Rotor shaft for a servo motor that runs at up to 12,000 rpm, 30,000 off a year. Positions are from the mounting face, rearward positive.

- Pinion: 6 mm bore. It needs shaft out to −20, and its set screw bears on a flat 2 mm from the axis.
- Front retaining ring: 5.97 mm bore, pressed on at −2.3 to −1; it needs a full round under it.
- Front bearing: 6 mm bore, −1 to 4. Rear bearing: 4 mm bore, 67 to 72. Both inner rings slide on.
- Fixed tube round the shaft: 7 mm bore, 5 to 45.
- Plastic commutator body: moulded on from 46 to 64.8. It brings in the torque, 1.2 N·m at stall.
- Rear ring: 3.97 mm bore, 72.1 to 74.1. Speed sensor: 4.05 mm bore, bonded on from there to 86.6.

The pinion pulls with 28 N at −5. The shaft is fitted from the rear. No rust is allowed between −30 and 100 °C.

Journals, a set screw and rust together point to a hardenable stainless steel: 420. It is turned, knurled and milled soft, then hardened and ground on the journals.

The front is 5.996 mm and the tail 3.996 mm, so the bearings slide on and the two rings still grip by 0.026 mm. The step between the diameters lies at 50.5 mm, inside the plastic, where it needs no fit.

A knurl of 6.3 mm from 47 to 50.5 mm passes the torque. The plastic round it sees 1,200 / (2π × 3.15² × 3.5) = 5.5 MPa in shear. It lies behind the front bearing, whose 6 mm bore it couldn't pass, so the shaft can enter from the rear.

The flat is 1 mm deep and 16.5 mm long. It ends at −3.5 mm, 1.2 mm in front of the ring. Even the 5 mm circle that fits inside the flatted section carries stall torque at 49 MPa. Bending at the front bearing is 28 × 6.5 / 21.2 = 9 MPa.

The model, in CadQuery:

```python
"""Shaft."""

import cadquery as cq

LEAD_IN = 0.3
BODY_L = 71
SHAFT_D, SHAFT_OUT, FLAT_L, FLAT_DEPTH = 6, 20, 16.5, 1
TAIL_D, TAIL_OUT = 4, 15.6
JOURNAL_PLAY = 0.004  # both journals are ground to g5
KNURL_D, KNURL_Z, SHOULDER_Z = 6.3, 47, 50.5  # under the commutator plate


c, r, tail, end = LEAD_IN, (SHAFT_D - JOURNAL_PLAY) / 2, (TAIL_D - JOURNAL_PLAY) / 2, BODY_L + TAIL_OUT
shaft = (
    cq.Workplane("XZ")
    .polyline([(0, -SHAFT_OUT), (r - c, -SHAFT_OUT), (r, c - SHAFT_OUT), (r, KNURL_Z), (KNURL_D / 2, KNURL_Z), (KNURL_D / 2, SHOULDER_Z),
               (tail, SHOULDER_Z), (tail, end - c), (tail - c, end), (0, end)])
    .close()
    .revolve(360, (0, 0), (0, 1))
)
flat = cq.Workplane("XY", origin=(0, -SHAFT_D / 2, -SHAFT_OUT)).box(SHAFT_D, FLAT_DEPTH, FLAT_L, centered=(True, False, False))

result = shaft.cut(flat)
```
